Datum: slewing axis and pedestal top; "ahead" is toward the boom.
- One of two upright plates that carry a breaker boom's foot pin on a turning table.
- Table top: 354 mm up.
- Pin: 75.85 mm, axis 160 ahead and 950 up. A keeper with two M12 screws, 72 apart, lies 51 below the axis.
- The boom's boss and shims need 348.4 mm between the plates. A deck starts 230 mm from the middle plane.
- A cross web meets the inner face from 345 to 370 ahead, up to 715. Its 19 mm cap reaches back to 254 ahead.
- A valve shelf rests at 675 up, from 30 to 350 behind the axis.
- Load: 160 kN at the pin, from a little below straight ahead to almost straight up as the boom rises.
- Outdoors, shaken; 80 a year.

The pull bends most when it is straight ahead, 596 mm above the table, so this plate is a short, deep cantilever. I cut it from 50.8 mm S355, which fits between boss and deck, and bore it to 76.05 mm.

The foot runs 750 mm along the table, from 350 behind the axis to 400 ahead. Above the shoulder the plate is still about 360 mm wide. There the load bends it to 160 kN × 235 mm over 1,110 cm³, or 34 MPa.

Thickness comes from the pin: 160 kN on 75.85 × 48.8 mm is 43 MPa. A 92 mm radius leaves 54 mm of steel round the bore.

The rear drops to a flat shoulder at 675, which carries the valve shelf, and a 40 mm hollow leads up from it without a notch. The keeper's threads are blind, 19 mm deep. Three 6.6 mm holes near the foot hold the plate for boring.

The part in build123d (millimetres):

```python
"""Cheek. It is drawn lying flat: x runs ahead from the slewing axis, y up from the pedestal's top, and z through the plate toward the keeper's side."""

import math
from build123d import *

PLATE_5 = 4.76
PLATE_19 = 19.05
PLATE_32 = 31.75
PLATE_38 = 38.1
PLATE_51 = 50.8
FOUNDATION = 1223  # the top of the crusher station's hollow steel pedestal, above the grizzly that the tool works on
FOOT, BOOM_L, BOOM_ANGLE = (160, 950), 2540, 17
WRIST, DIPPER_ANGLE = (1336, 32), -71
HAMMER_ANGLE = -2
LIFT_BASE, LIFT_LUG = (515, 465), (1945, -240)  # boom cylinder: on the turret, on the boom
CROWD_BASE, TAIL = (1238, 228), (-393, 227)  # dipper cylinder: on the boom, on the dipper
TILT_BASE, EAR = (4, 212), (408, 212)  # tilt cylinder: on the dipper, on the bracket
PIN_BORE = 76.05
KEEPER_W = 42
KEEPER_FLAT = 30
KEEPER_PITCH = 72
EYE_W = 100
SHIM_GAP = 2
LUG_GAP = EYE_W / 2 + SHIM_GAP  # from the arm's middle plane to a cylinder lug
BASE_H = 210
SEAT_STOCK = 4  # is faced off the table's underside, where the slewing ring sits, after welding and stress relief, which leaves it flat within 0.15
TABLE_T = PLATE_38 - SEAT_STOCK
RING_H = 110
TABLE_Z = BASE_H + RING_H
TABLE_TOP = TABLE_Z + TABLE_T
CHEEK_OUT, CHEEK_FRONT, CHEEK_REAR, CHEEK_R, SHOULDER_Z = 225, 400, -350, 92, 675
CHEEK_IN = CHEEK_OUT - PLATE_51
RAIL = (50.8, 76.2, PLATE_5)
BOOM_W = 240
DIPPER_W = 190
BRACKET_IN = LUG_GAP + PLATE_51
PITCH = {6: 1, 8: 1.25, 10: 1.5, 12: 1.75, 16: 2, 20: 2.5, 24: 3}
CLEAR = {6: 6.6, 8: 9, 10: 11, 12: 13.5, 16: 17.5, 20: 22, 24: 25, 30: 31}
UP, DOWN = (0, 0, 1), (0, 0, -1)


def outline(*stops):
    """A plate's outline, anticlockwise through corners (x, y) and round circles (x, y, r); a negative r is a hollow."""
    stops = [(Vector(*s[:2]), s[2] if len(s) > 2 else 0) for s in stops]
    runs = []
    for (a, ra), (b, rb) in zip(stops, stops[1:] + stops[:1]):
        heading = math.atan2((b - a).Y, (b - a).X) + math.asin((ra - rb) / (b - a).length)
        right = Vector(math.sin(heading), -math.cos(heading))
        runs.append((a + right * ra, b + right * rb, heading))
    edges = []
    for (centre, r), before, after in zip(stops, runs[-1:] + runs, runs):
        if r:
            turn = (after[2] - before[2]) % math.tau - math.tau * (r < 0)
            half = before[2] + turn / 2
            edges.append(Edge.make_three_point_arc(before[1], centre + Vector(math.sin(half), -math.cos(half)) * r, after[0]))
        edges.append(Edge.make_line(after[0], after[1]))
    return Face(Wire(edges))


def half_section(outer, inner=()):
    """Half of a turned piece, from its outside and its bore as (diameter, z), each with z rising."""
    inner = list(inner) or [(0, outer[0][1]), (0, outer[-1][1])]
    return Face(Wire.make_polygon([(d / 2, 0, z) for d, z in [*outer, *inner[::-1]]]))


def chamfered(d, z0, z1, c, between=()):
    """A diameter with both ends broken; a negative c opens a bore."""
    return [(d - 2 * c, z0), (d, z0 + abs(c)), *between, (d, z1 - abs(c)), (d - 2 * c, z1)]


def hole(at, along, d, depth, **more):
    return dict(at=tuple(at), along=tuple(along), d=d, depth=depth, **more)


def tapped(at, along, m, depth, pitch=None, core=None, drilled=None):
    step = pitch or PITCH[m]
    return hole(at, along, core or round(m - step, 1), drilled or depth + 3 * step, tap=m, tap_depth=depth, **({"pitch": pitch} if pitch else {}))


def clear_through(points, t, m):
    return [hole((x, y, t), DOWN, CLEAR[m], t + 2) for x, y in points]


def tapped_through(points, t, m):
    return [tapped((x, y, t), DOWN, m, t + 2 * PITCH[m]) for x, y in points]


def drill(table):
    """Cuts a table of holes, with their threads and drill points, into the piece being built."""
    tools = []
    for h in table:
        d, depth = h["d"], h["depth"]
        wide, reach = h.get("tap") or h.get("ream"), h.get("tap_depth", depth - 0.1)
        mouth = [(wide, 0), (wide, reach), (d, reach)] if wide else [(d, 0)]
        if "countersink" in h:
            mouth[:1] = [(h["countersink"], 0), (mouth[0][0], (h["countersink"] - mouth[0][0]) / 2)]
        shape = half_section([*mouth, (d, depth)], [(0, 0), (0, depth + 0.3 * d)])
        tools.append(Plane(h["at"], z_dir=h["along"]) * Solid.revolve(shape, 360, Axis.Z))
    add(tools, mode=Mode.SUBTRACT)


ARM = Location(Plane((0, 0, FOUNDATION), x_dir=(0, -1, 0), z_dir=(-1, 0, 0)))
BOOM = ARM * Pos(*FOOT) * Rot(0, 0, BOOM_ANGLE)
DIPPER = BOOM * Pos(BOOM_L, 0) * Rot(0, 0, DIPPER_ANGLE - BOOM_ANGLE)
BRACKET = DIPPER * Pos(*WRIST) * Rot(0, 0, HAMMER_ANGLE - DIPPER_ANGLE)
FLIP = Rot(180, 0, 0)


def pin(kind, body, frame, at, grip, boss, turn, near=False):
    """A pin: half the width over its lugs and of the boss between them, and the way its keeper lies. z of its frame points to the keeper."""
    return dict(kind=kind, body=body, at=at, grip=grip, boss=boss, turn=turn, near=near, frame=frame * Pos(*at) * Rot(0, 0, turn) * (FLIP if near else Pos()))


LUG_OUT, HEAD_OUT = LUG_GAP + PLATE_32, DIPPER_W / 2 + PLATE_19
PINS = dict(
    foot=pin("Foot pin", "turret", ARM, FOOT, CHEEK_OUT, CHEEK_IN - SHIM_GAP, -90),
    elbow=pin("Elbow pin", "boom", BOOM, (BOOM_L, 0), BOOM_W / 2 + PLATE_32, BOOM_W / 2 - SHIM_GAP, 180),
    wrist=pin("Wrist pin", "hammer", BRACKET, (0, 0), BRACKET_IN + PLATE_32, BRACKET_IN - SHIM_GAP, -15, True),
    lift_base=pin("Lug pin", "turret", ARM, LIFT_BASE, LUG_OUT, EYE_W / 2, 200),
    lift_rod=pin("Lug pin", "boom", BOOM, LIFT_LUG, LUG_OUT, EYE_W / 2, 70),
    crowd_base=pin("Lug pin", "boom", BOOM, CROWD_BASE, LUG_OUT, EYE_W / 2, 182),
    crowd_rod=pin("Head pin", "dipper", DIPPER, TAIL, HEAD_OUT, EYE_W / 2, -5, True),
    tilt_base=pin("Head pin", "dipper", DIPPER, TILT_BASE, HEAD_OUT, EYE_W / 2, 205, True),
    tilt_rod=pin("Ear pin", "hammer", BRACKET, EAR, BRACKET_IN, EYE_W / 2, -118, True),
)
KEEPER_SCREWS = [(KEEPER_FLAT + KEEPER_W / 2, s * KEEPER_PITCH / 2) for s in (-1, 1)]


def keeper_holes(name, t):
    """The two tapped holes beside a pin, in a lug of that thickness."""
    p = PINS[name]
    points = [tuple((Pos(*p["at"]) * Rot(0, 0, p["turn"]) * Pos(*s)).position)[:2] for s in KEEPER_SCREWS]
    if t < PLATE_32:
        return tapped_through(points, t, 12)
    return [tapped((x, y, 0 if p["near"] else t), UP if p["near"] else DOWN, 12, 19) for x, y in points]


CHEEK_TOOLING = clear_through([(x, TABLE_TOP + RAIL[1] / 2) for x in (CHEEK_REAR + 60, 0, CHEEK_FRONT - 150)], PLATE_51, 6)  # they hold the cheek for boring


def lug_bore(name, t):
    """The bored and chamfered seat of a pin, and its keeper's holes."""
    revolve(Pos(*PINS[name]["at"]) * half_section(chamfered(PIN_BORE, 0, t, -1)), Axis((*PINS[name]["at"], 0), UP), mode=Mode.SUBTRACT)
    drill(keeper_holes(name, t))


with BuildPart() as cheek:
    extrude(outline((CHEEK_REAR, TABLE_TOP), (CHEEK_FRONT, TABLE_TOP), (CHEEK_FRONT - 60, SHOULDER_Z - 10, 60), (*FOOT, CHEEK_R),
                    (-20, SHOULDER_Z + 40, -40), (CHEEK_REAR, SHOULDER_Z)), amount=PLATE_51, dir=UP)
    lug_bore("foot", PLATE_51)
    drill(CHEEK_TOOLING)

result = cheek.part
```
